- Carries two motors of a quadcopter, one at each end, under the fuselage floor.
- Datum: the aircraft's middle, x sideways, y toward the arm's end of the aircraft.
- Motor axes at (±119, 92.5). Each motor has four M3 screws on a 16 mm circle, at 45° to the axes. On the motor's axis a locating spigot of 7.4 mm rises from the foot below.
- The floor, 79 mm wide here, lies on top with M3 screws at (±35, 68.5), (±35, 100.5) and (±10, 84.5).
- A motor-lead strip, 25 × 7 mm, is stuck on top at (±76, 100.5).
- Worst load: a hard landing, 115 N upward at x = ±157 through a foot below each motor. The motor may lean 9° before its blades touch the fuselage.
- Thrust: 10.5 N a motor.
- 400 a year, at low cost and low mass.

The landing decides this part. At x = 42, just past the start of the windows, two rails with 13.5 mm of width between them carry 115 N × 115 mm. At 4 mm thick their section modulus is 36 mm³, so the stress is 370 MPa. Aluminium 7075-T6 yields near 500; 6061, near 275, would stay bent. A 3 mm arm would lean past the 9° allowed.

One piece runs from motor to motor, so both landing moments balance inside it. Water-jet cutting suits a flat shape with many openings, and the screw holes are drilled afterwards. A laser's heat would leave soft edges with fine cracks in 7075, which could grow at 370 MPa.

Three windows a side leave rails about 7 mm wide, and the outer one is just the width of the lead strip. The arm narrows from 39.5 mm at the lobes round the floor screws to 23 at the tip, as the bending moment falls. An 8 mm hole on each motor axis takes the spigot.

The model, in CadQuery:

```python
"""Cross arm."""

import math
import cadquery as cq

MOTOR_X, MOTOR_Y = 119, 92.5
ARM_T = 4
M3_CLEAR = 3.3
ARM_Y, ARM_SCREW_X, ARM_SCREW_DY, ARM_NUT_X = 84.5, 35, 16, 10
ARM_TIP_X, ARM_OUTER_Y, ARM_ROOT_Y, ARM_TIP_Y = 131, 104, 68.3, 81
ARM_WAIST_X, ARM_WAIST_W, ARM_RAIL = 27, 28, 7
ARM_WINDOWS = [(39, 55.5), (59, 75), (78.5, 105.5)]
ARM_TRIANGLE = (23, 35.5, 17)  # apex, base, length of the base
MOTOR_PCD, MOTOR_RELIEF = 16, 8  # four M3 on a 16 mm cross
SIDES = (-1, 1)


def pair(x, y):
    return [(-x, y), (x, y)]


def four(x, y, about=0):
    return pair(x, about - y) + pair(x, about + y)


ARM_SCREWS = four(ARM_SCREW_X, ARM_SCREW_DY, ARM_Y)
ARM_NUTS = pair(ARM_NUT_X, ARM_Y)
MOTOR_SCREWS = four(MOTOR_PCD / 2 * math.cos(math.radians(45)), MOTOR_PCD / 2 * math.sin(math.radians(45)))


def mirrored(half):
    """A closed outline from its right half, which runs toward +y."""
    return half + [(-x, y) for x, y in reversed(half)]


def plate(points, r):
    """A plate of the arm's thickness with rounded corners."""
    return cq.Workplane("XY").polyline(points).close().extrude(ARM_T).edges("|Z").fillet(r)


def bosses(points, d):
    """Upright cylinders through the arm's thickness."""
    return cq.Workplane("XY").pushPoints(points).circle(d / 2).extrude(ARM_T)


def arm_edge(x):
    """The arm's slanted edge, which faces the middle of the aircraft."""
    root = ARM_SCREW_X + 7
    return ARM_ROOT_Y + (ARM_TIP_Y - ARM_ROOT_Y) * (x - root) / (MOTOR_X - root)


lobe, waist_in, waist_out = ARM_Y - ARM_SCREW_DY - 4, ARM_OUTER_Y - 4 - ARM_WAIST_W, ARM_OUTER_Y - 4
half = [(ARM_WAIST_X - 2, waist_in), (ARM_SCREW_X - 2.5, lobe), (ARM_SCREW_X + 2.5, lobe), (ARM_SCREW_X + 7, ARM_ROOT_Y), (MOTOR_X, ARM_TIP_Y),
        (ARM_TIP_X, ARM_TIP_Y), (ARM_TIP_X, ARM_OUTER_Y), (ARM_WAIST_X + 4, ARM_OUTER_Y), (ARM_WAIST_X, waist_out)]
apex, base, span = ARM_TRIANGLE

arm = plate(mirrored(half), 2.5)

windows = [plate([(apex, ARM_Y), (base, ARM_Y - span / 2), (base, ARM_Y + span / 2)], 1.1)]
for x0, x1 in ARM_WINDOWS:
    windows.append(plate([(x0, arm_edge(x0) + ARM_RAIL - 0.5), (x1, arm_edge(x1) + ARM_RAIL - 0.5), (x1, ARM_OUTER_Y - ARM_RAIL), (x0, ARM_OUTER_Y - ARM_RAIL)], 2.5))
for window in windows:
    arm = arm.cut(window).cut(window.mirror("YZ"))

arm = arm.cut(bosses(pair(MOTOR_X, MOTOR_Y), MOTOR_RELIEF))
arm = arm.cut(bosses(ARM_SCREWS + ARM_NUTS, M3_CLEAR))
arm = arm.cut(bosses([(side * MOTOR_X + x, MOTOR_Y + y) for side in SIDES for x, y in MOTOR_SCREWS], M3_CLEAR))

result = arm
```
